Motors leave the factory with an open power socket, and its pins need protection from dust and knocks until the cable is fitted. Please design a cover that a fitter removes by hand, without tools, and throws away or reuses.

It goes over the socket's shroud: 7.6 by 16 mm outside, corner radius 1.5, standing 5.6 above the socket's face, with sides tapering by 0.6°. The longest pin ends 0.3 below the shroud's rim.

It must stay on through packing and transport and must not scratch the plastic. With the cover on, nothing may stand more than 14 mm above the socket's face. One per motor, 60,000 motors a year.

A soft cap that grips by its own stretch needs no latch. I mould it in TPE, which is elastic like rubber but runs on an ordinary injection machine, and its scrap can be remelted. That suits a part with a short life.

The inside follows the shroud but is 0.2 mm smaller on every side, with the same 0.6° taper, so it grips over the full 5.6 mm. The walls are 1.2 mm thick and the top 1 mm. The cap's roof rests on the shroud's rim, so it does not touch the pins.

The outside has R1.8 shoulders and rises to a blunt pip 2.5 mm above the roof, which gives fingers something to pull. Overall height is 9.1 mm, inside the 14 mm allowed.

The mould parts at the cap's rim. The taper helps the part off its core, and the material stretches.

CAD program (FreeCAD, mm):

```python
"""Power cap."""

import math

import FreeCAD as App
import Part
from FreeCAD import Vector

PLASTIC_DRAFT, SLIGHT_DRAFT = 1, 0.6
POWER_SHROUD = (7.6, 16)
POWER_SHROUD_H = 5.6
CAP_WALL, CAP_GRIP, CAP_PIP = 1, 0.2, 2.8


def drafted(size, radius, height, angle, grow=0):
    """A rounded rectangle, grown all round, drawn up from z = 0 to height; it narrows by the angle."""
    x, y = size[0] / 2 + grow, size[1] / 2 + grow
    r = radius + grow
    cx, cy = x - r, y - r  # centres of the corners
    inset = height * math.tan(math.radians(angle))

    along_y = Part.Face(Part.makePolygon([
        Vector(-x, -cy, 0), Vector(x, -cy, 0),
        Vector(x - inset, -cy, height), Vector(-x + inset, -cy, height),
        Vector(-x, -cy, 0),
    ])).extrude(Vector(0, 2 * cy, 0))
    along_x = Part.Face(Part.makePolygon([
        Vector(-cx, -y, 0), Vector(-cx, y, 0),
        Vector(-cx, y - inset, height), Vector(-cx, -y + inset, height),
        Vector(-cx, -y, 0),
    ])).extrude(Vector(2 * cx, 0, 0))

    corners = []
    for px, py, turn in ((cx, cy, 0), (-cx, cy, 90), (-cx, -cy, 180), (cx, -cy, 270)):
        centre = Vector(px, py, 0)
        corner = Part.makeCone(r, r - inset, height, centre, Vector(0, 0, 1), 90)
        corner.rotate(centre, Vector(0, 0, 1), turn)
        corners.append(corner)
    return along_y.multiFuse([along_x] + corners).removeSplitter()


def ellipse(x_radius, y_radius, z):
    """A wire around the z axis, longer in y than in x."""
    curve = Part.Ellipse(Vector(0, y_radius, z), Vector(-x_radius, 0, z), Vector(0, 0, z))
    return Part.Wire(curve.toShape())


POWER_CAP = (POWER_SHROUD, 1.5, POWER_SHROUD_H)


def cap_room(size, radius, height):
    return drafted(size, radius, height, SLIGHT_DRAFT, grow=-CAP_GRIP)


def make_cap(size, radius, height):
    """A soft cap with rounded shoulders, drawn up to a pip."""
    top = height + CAP_WALL
    cap = drafted(size, radius, top, PLASTIC_DRAFT, grow=CAP_WALL)
    cap = cap.makeFillet(1.8, [e for e in cap.Edges if e.CenterOfMass.z > top - 0.01])
    sections = []
    for rise, spread in ((-0.1, 1), (0.35, 0.5), (0.75, 0.22), (1, 0.1)):
        sections.append(ellipse(
            0.5 + spread * (size[0] / 2 - 1.4),
            0.5 + spread * (size[1] / 2 - 1.4),
            top + rise * (CAP_PIP - 0.3),
        ))
    pip = Part.makeLoft(sections, True, False, False, 8)
    return cap.fuse(pip).cut(cap_room(size, radius, height))


result = make_cap(*POWER_CAP)
Part.show(result)
```
